The plate is the rear wall of a sheet-metal air shroud on a servo motor, and carries the fan. Positions count from the motor's axis.

- Shroud: 212 mm square inside, with inner corner radii of 1.5 mm, made of 1.5 mm steel sheet. Its top is open over 80 mm in the middle. The plate is welded in flush with the rear edge.
- Fan: 120 mm square, 0.55 kg, air opening 115 mm, bolted to the front of the plate through M4 threads on a 105 mm square. A wire guard shares these screws behind.
- Air must not flow back round the fan.
- The shroud needs an M4 earth point that can be reached from inside, beside the fan.
- The motor is handled roughly.

400 plates a year.

A flat blank does the whole job, so the plate is laser cut from 1.5 mm DC01, the same sheet as the shroud, which makes for even welds.

It measures 211.9 mm square. That leaves 0.05 mm a side, a gap small enough to weld without filling. At the top a tongue 79.9 mm wide rises between the shroud's flaps to their outer face. It ties the two flaps together across the opening, where the shroud would otherwise be weakest.

The hole is 115 mm, like the fan's, so it neither throttles the air nor lets it flow back round the fan's edge. Four 4.5 mm holes on the 105 mm square take the screws.

The earth point is a 5.4 mm hole for a clinch nut, 82 mm to the side at axis height. That is midway between the fan's edge at 60 and the wall at 106, with room for a lug and a key.

CAD program (CadQuery, mm):

```python
"""Fan plate."""

import cadquery as cq

CLEARANCE = {3: 3.4, 4: 4.5, 5: 5.5, 6: 6.6}
CLINCH_HOLE = 5.4
SHROUD, SHROUD_T, SHROUD_R = 215, 1.5, 1.5
SHROUD_OPENING = 80
FAN_P = 105
FAN_BORE = 115
SHROUD_EARTH_AT = (-82, 0)


def grid(along_x, along_y):
    return [(i * along_x / 2, j * along_y / 2) for i, j in ((-1, -1), (1, -1), (1, 1), (-1, 1))]


FAN_SCREWS = grid(FAN_P, FAN_P)
FAN_PLATE = SHROUD - 2 * SHROUD_T - 0.1

# rises between the flaps
tab = cq.Workplane("XY", origin=(0, FAN_PLATE / 2, 0)).box(
    SHROUD_OPENING - 0.1, SHROUD - FAN_PLATE, SHROUD_T, centered=(True, True, False)
)

plate = (
    cq.Workplane("XY")
    .box(FAN_PLATE, FAN_PLATE, SHROUD_T, centered=(True, True, False))
    .edges("|Z")
    .fillet(SHROUD_R)
    .union(tab)
    .faces(">Z")
    .workplane(origin=(0, 0, 0))
    .pushPoints([(0, 0)])
    .hole(FAN_BORE)
    .pushPoints(FAN_SCREWS)
    .hole(CLEARANCE[4])
    .pushPoints([SHROUD_EARTH_AT])
    .hole(CLINCH_HOLE)
)

result = plate
```
